A rod's eye swings on a pin between the ears of a fork, and one of these pieces fills the space on each side of its bearing. Distances count from the eye's middle. The bearing, 50 × 90 × 28 mm, ends at 14 mm, and its inner ring is about 65 mm across. The eye ends at 45 mm and the fork's face stands at 48 mm. On one side the eye is bored 90 mm all the way in; on the other only for the first 14 mm, and 82 mm behind that. The 50 mm pin is pushed in last, 49 mm at its nose, and its 56 mm head must stop against the piece. Dust should stay out. With four per robot, 2,400 are needed a year.

The piece has to touch the inner ring only, stay in place before the pin arrives, and cover the bore. One turned steel part does all three and fits both sides of the eye.

A neck of 62 mm bears on the inner ring from 14 mm out and clears the 82 mm bore. From 33 mm the body grows to 89.6 mm. That pilot hangs it in the eye's mouth with about 0.2 mm all round, so the pin's 49 mm nose finds the 50.1 mm bore.

Outside the eye a rim of 98 mm covers the joint, 0.5 mm off the eye's face so that it doesn't rub. The rim is bevelled down to 84 mm, which leads rod and spacers into the fork. The outer end stands at 47.9 mm, 0.1 mm short of the fork, and gives the pin's head its stop. S355 is enough for these light end loads.

The model, in OpenSCAD:

```openscad
// Rod spacer.

$fn = 192;

PIN_BEARING = [50, 90, 28];
SPACER_PLAY = 0.1;
ROD_EYE_X = 45;
ROD_GAP = 48;

// Its pilot hangs it in the bore until the pin is in, and its bevelled rim leads it into the fork.
module spacer_profile(start, pilot, face, gap) {
    r = PIN_BEARING[1] / 2 - 0.2;
    end = gap - SPACER_PLAY;
    polygon([
        [25.05, start + 1], [25.6, start], [31, start], [31, pilot],
        [r - 0.5, pilot], [r, pilot + 0.5], [r, face + 0.5], [49, face + 0.5],
        [49, end - 1.5], [42, end], [25.6, end], [25.05, end - 1]
    ]);
}

rotate_extrude()
    spacer_profile(PIN_BEARING[2] / 2, ROD_EYE_X - 12, ROD_EYE_X, ROD_GAP);
```
